The hollow axle of an electronic prosthetic knee holds its battery. Each end needs a cap that keeps the battery still, hides what lies beside the axle, and comes off by hand for a battery change.

Datum: the middle of the knee, outward along the axle.
- Axle: bore 19 mm, ends at 31.5 mm. Inside is a groove 1.6 mm wide, 19.8 mm across, centred at 29.2 mm.
- Battery: ends at 26 mm and must not rattle.
- On one side a 1.6 mm lead leaves the battery, runs forward over the axle's end at up to 35 mm, and enters a slot 16.8 mm ahead of the axis.
- A 5.2 mm pin hole, 24.5 mm ahead and 1 mm below the axis, is to be covered too.
- The cheek's surface lies at 33 mm beside the axle and falls away forward, to 32.5 mm at 18 mm ahead and 30.2 mm at 28 mm ahead.
- Nothing beyond 42 mm.
- Sweat, knocks against furniture. 6,000 a year, one kind for both sides.

One moulding has to snap in, hide the openings and take knocks, so I choose TPU, which also lets its bead be stripped from the core.

The outline is a 29 mm disc with a forward tail that reaches 27.7 mm from the axis, over both slot and pin hole. It is symmetrical about the tail, so the same cap fits both sides. The rim follows the cheek where it falls away, to within 0.6 mm at the slot and 0.8 mm at the tail's tip, where a fingernail gets under it.

A spigot of 18.9 mm enters the axle. Its bead, 19.7 mm across, snaps into the groove. The spigot's tip ends at 25.85 mm, so it presses the battery by 0.15 mm and stops the rattle. A 6 mm gap in the spigot, toward the tail, lets the lead out, and the ceiling at 35.3 mm clears it.

The side walls are about 2 mm and the spigot's 1.45 mm; the top is 1.5 mm thick over the tail and 2.5 mm over the disc. It lies at 37.8 mm, inside the limit. A fine ring groove and two dimples mark the face.

Spigot and bead are round, with 0.1 mm of play, and alone would resist a knock on the tail only by the press on the battery. A turn of 2° would bare the edge of the pin hole, and 11° would bring the tail's wall against the lead. So the tail has a 3 mm peg on its centre line, 24.5 mm ahead of the axis, from the ceiling down to 30.3 mm. It enters the pin hole by 1 mm and stays clear of the pin, which ends at 30 mm. As the hole lies 1 mm below the centre line, the cap can still turn about 5° toward it on either side of the knee, which keeps the hole covered and the lead free, and less than 1° the other way.

The part in CadQuery (millimetres):

```python
"""Axis cap."""

import math
import cadquery as cq

DRAFT = math.tan(math.radians(1))
AXLE_BORE = 19
CELL = (18.4, 52)
CAP_R, CAP_TAIL, CAP_TAIL_R, CAP_BLEND, CAP_WALL = 14.5, 22.5, 5.2, 16, 2
CAP_RIM, CAP_CEILING, CAP_TAIL_TOP, CAP_TOP = 33.1, 35.3, 36.8, 37.8
CAP_SEAM, CAP_DIMPLES = (0.4, 0.4), (1.6, 0.6, 10.5, 45)  # width and depth; size, depth, radius, angle
CAP_DROOP = ((-18, 0), (-28, 2))  # the rim follows the cheek
CAP_SPIGOT = (AXLE_BORE - 0.1, 16, CELL[1] / 2 - 0.15, 6)  # outside, bore, tip that presses on the cell, gap for the lead
CAP_GROOVE = (29.2, 1.6, 19.8)  # in the axle, for the bead on the spigot: place, width, root
CAP_PEG = (-24.5, 3, 30.3)  # under the tail, enters the pin hole and keeps the cap from turning: place, size, end
SIDES = (-1, 1)


def polar(r, degrees):
    return r * math.cos(math.radians(degrees)), r * math.sin(math.radians(degrees))


def turned(points, angle=360):
    """A turned piece from its section, each point (radius, z)."""
    return cq.Workplane("XZ").polyline(points).close().revolve(angle, (0, 0, 0), (0, 1, 0))


def post(at, way, d, height):
    """A moulded boss or pocket, d across at its root, with draft."""
    cone = cq.Solid.makeCone(d / 2, d / 2 - height * DRAFT, height, cq.Vector(*at), cq.Vector(*way))
    return cq.Workplane(obj=cone)


def drop_outline(inset, z):
    """The cap's outline: a disc with a tail that covers the lead's slot and the pin hole."""
    r, tail, blend = CAP_R - inset, CAP_TAIL_R - inset, CAP_BLEND + inset
    # centre of the blend between disc and tail, and the point where it meets the disc
    cy = tail + blend
    cx = -math.sqrt((r + blend) ** 2 - cy**2)
    x, y = cx * r / (r + blend), cy * r / (r + blend)
    return (
        cq.Workplane("XY", origin=(0, 0, z))
        .moveTo(-CAP_TAIL, tail)
        .threePointArc((-CAP_TAIL - tail, 0), (-CAP_TAIL, -tail))
        .lineTo(cx, -tail)
        .tangentArcPoint((x, -y), relative=False)
        .threePointArc((r, 0), (x, y))
        .tangentArcPoint((cx, tail), relative=False)
        .close()
        .val()
    )


def drop(*outlines):
    return cq.Workplane(obj=cq.Solid.makeLoft(list(outlines), True))


def axis_cap_outside():
    (x0, _), (x1, droop) = CAP_DROOP
    (width, depth), (dimple, sunk, radius, angle) = CAP_SEAM, CAP_DIMPLES
    low, seam = CAP_RIM - droop, CAP_R - 0.8
    cap = drop(drop_outline(0, low), drop_outline(0.3, CAP_TAIL_TOP))
    cap = cap.union(turned([(0, CAP_TAIL_TOP), (CAP_R - 0.8, CAP_TAIL_TOP), (CAP_R - 2, CAP_TOP), (0, CAP_TOP)]))
    cap = cap.cut(turned([(seam, CAP_TAIL_TOP), (seam + width / 2, CAP_TAIL_TOP - depth), (seam + width, CAP_TAIL_TOP)]))
    for side in SIDES:
        cap = cap.cut(post((*polar(side * radius, angle), CAP_TOP), (0, 0, -1), dimple, sunk))
    below = (
        cq.Workplane("XZ")
        .polyline([(x1, low), (x0, CAP_RIM), (20, CAP_RIM), (20, low - 1), (x1, low - 1)])
        .close()
        .extrude(20, both=True)
    )
    return cap.cut(below)


def axis_cap_room():
    return drop(drop_outline(CAP_WALL - 0.1, 30), drop_outline(CAP_WALL + 0.1, CAP_CEILING))


outside, inside, tip, gap = CAP_SPIGOT
cap = axis_cap_outside().cut(axis_cap_room())

r, crest, edge = outside / 2, CAP_GROOVE[2] / 2 - 0.05, CAP_GROOVE[0] + CAP_GROOVE[1] / 2
bead = [(r - 0.05, edge - 1.6), (crest, edge - 0.6), (crest, edge - 0.2), (r, edge)]
section = [(inside / 2 + 0.2, tip), (r - 0.6, tip), *bead, (r + 0.06, CAP_CEILING), (inside / 2, CAP_CEILING)]
skip = math.degrees(math.asin(gap / outside))
spigot = turned(section, 360 - 2 * skip).rotate((0, 0, 0), (0, 0, 1), skip - 180)
cap = cap.union(spigot)

x, peg, end = CAP_PEG
cap = cap.union(post((x, 0, CAP_CEILING), (0, 0, -1), peg, CAP_CEILING - end))

result = cap
```
